- Three shaft ends in a robot arm each need a retainer that holds a keyed hub on its shaft. One design should serve all three.
- Hub bores are 19, 14 and 12 mm. Each shaft ends 0.5 to 1 mm below its hub's face, so the retainer bears on the hub alone.
- The longest keyway, 6 mm wide, reaches 12.3 mm from the axis.
- An M5 screw, head Ø8.5, pulls it down with about 11 kN.
- At one place a belt runs past about 20 mm to either side of the axis. At another there is 17 mm of height over the hub, screw head included.
- It turns at up to 4,700 rpm, in grease at two of the places.
- 1,500 a year.

The 19 mm bore is the hard case: the screw pulls in the middle of a span with nothing under it. Taking half the disc, 5.5 kN acts on a lever of about 3.8 mm, between the screw head's ring and the bore's edge. That is 20,900 N mm of bending. Across the middle, 20.5 mm of width and 5 mm of thickness give 85 mm³, so the stress is about 245 MPa. C45 carries that; at half the thickness it would be four times as much, and the disc would dish.

Ø26 covers the longest keyway, by 0.3 mm at its corners, and stays 7 mm clear of the belt. Washer and head together stand 10 mm high. The Ø5.5 hole keeps it close to centre at speed.

It is turned from bar and blackened, with a 0.5 mm chamfer on the outer edge.

The part in build123d (millimetres):

```python
"""End washer."""

import math
from build123d import *

EDGE = 0.5  # chamfer on the outer edge, on the screw head's side
CLEAR = {3: 3.4, 4: 4.5, 5: 5.5, 6: 6.6, 8: 9}
END_WASHER_D, END_WASHER_T = 26, 5


def half_section(points):
    """A sketch to revolve about z, from (radius, height) corners."""
    return Face(Wire.make_polygon([(r, 0, z) for r, z in points]))


def turned(points):
    return Solid.revolve(half_section(points), 360, Axis.Z)


def broken(corners):
    """A turned profile; a third number chamfers that corner."""
    points = []
    for before, (r, z, *size), after in zip(corners[-1:] + corners, corners, corners[1:] + corners[:1]):
        for other in (before, after) if size else ():
            share = size[0] / math.dist((r, z), other[:2])
            points.append((r + (other[0] - r) * share, z + (other[1] - z) * share))
        points += [] if size else [(r, z)]
    return points


def drill(*groups):
    """Cuts the holes in the part that is being built."""
    for h in groups:
        r, depth = h.d / 2, h.depth + 0.01 * h.through
        mouth = [(r, 0.01)] if not h.sink else [(h.sink[0] / 2, 0.01), (h.sink[0] / 2, 0),
                                                (r, r - h.sink[0] / 2)] if len(h.sink) == 1 else [
            (h.sink[0] / 2, 0.01), (h.sink[0] / 2, -h.sink[1]), (r, -h.sink[1])]
        floor = [(0, -depth)] if h.through else [(h.drill / 2, -depth)] * (h.drill < h.d) + [(h.drill / 2, -h.drill_depth),
                (0, -h.drill_depth - 0.3 * h.drill)]
        tool = turned([(0, 0.01), *mouth, (r, -depth), *floor])
        add([tool.moved(place) for place in h.places], mode=Mode.SUBTRACT)


def lathe_piece(profile, *holes):
    with BuildPart() as piece:
        revolve(half_section(profile))
        drill(*holes)
    return piece.part


END_WASHER = broken([(CLEAR[5] / 2, 0), (END_WASHER_D / 2, 0), (END_WASHER_D / 2, END_WASHER_T, EDGE), (CLEAR[5] / 2, END_WASHER_T)])

result = lathe_piece(END_WASHER)
```
